Cables reach a lifter's moving leg through an energy chain, and the chain's moving end needs a support on the leg. Positions are u, outward from the leg's inner face, and y, sideways from its middle.

1. The chain's steel foot covers u 40 to 70 and y 153 to 203 mm. It is 4 mm thick and held by two M5 screws at u 55, y 166 and 190.
2. A post on the leg offers a flat top at u 152 to 172, y 84 to 120 mm, with M8 threads at u 162, y 93 and 111.
3. The foot lies above the post's top, by at most 10 mm.
4. A toothed rack ends at u 109 and fills y 48 to 108 mm at the same height. A fixed roller runs along its back, at y 108 to 143 mm and up to u 101 when the leg closes, with its underside 2 mm above that of the chain's foot.
5. Chain and cables pull with less than 50 N in any direction.
6. The screws are reached from above only. A fixed bar lies below, at y 131 to 221 mm, its top 9 mm lower than the post's.

Post and chain foot are offset in both directions. A plate straight from one to the other would pass the rack's corner by only 2 mm, and the roller would run 2 mm above it. An L-shaped flat plate goes round both: a 20 mm wide leg on the post, 43 mm clear of the rack, then a 50 mm wide arm back to the chain, 10 mm clear of the roller.

I take 8 mm S355, laser cut. The chain's screws come from above, with little room and no access for nuts below, so the plate itself is tapped M5, and 8 mm gives a good length of thread. The narrow leg is twisted by 50 N x 107 mm = 5.4 N m, about 16 MPa, so it needs no rib or fold.

Two 9 mm holes take the M8 screws with a little play to line up the chain. The inner corner has an 8 mm radius, and the corners on the chain's side are rounded to spare cables and hands.

The model, in CadQuery:

```python
"""Chain arm."""

import cadquery as cq

CHAIN_Y = 178
CHAIN_W = 50
CHAIN_MOVING = 70
CHAIN_SCREWS = (CHAIN_Y - 12, CHAIN_Y + 12)
CHAIN_GRIP = 15
ARM_T, ARM_POST, ARM_SCREWS = 8, (152, 84, 120), (93, 111)
SIDE_W = 172

ARM_U = (ARM_POST[0] + SIDE_W) / 2

(u, y, _), near, far, tip = ARM_POST, CHAIN_Y - CHAIN_W / 2, CHAIN_Y + CHAIN_W / 2, CHAIN_MOVING - 2 * CHAIN_GRIP

result = (
    cq.Workplane("XY")
    .polyline([(u, y), (SIDE_W, y), (SIDE_W, far), (tip, far), (tip, near), (u, near)])
    .close()
    .extrude(ARM_T)
    .edges("|Z and >X and >Y")
    .fillet(10)
    .edges("|Z and <X")
    .fillet(4)
    .edges(cq.selectors.NearestToPointSelector((u, near, ARM_T / 2)))
    .fillet(8)
    .faces(">Z")
    .workplane(origin=(0, 0, 0))
    .pushPoints([(CHAIN_MOVING - CHAIN_GRIP, v) for v in CHAIN_SCREWS])
    .hole(5)
    .faces(">Z")
    .workplane(origin=(0, 0, 0))
    .pushPoints([(ARM_U, v) for v in ARM_SCREWS])
    .hole(9)
)
```
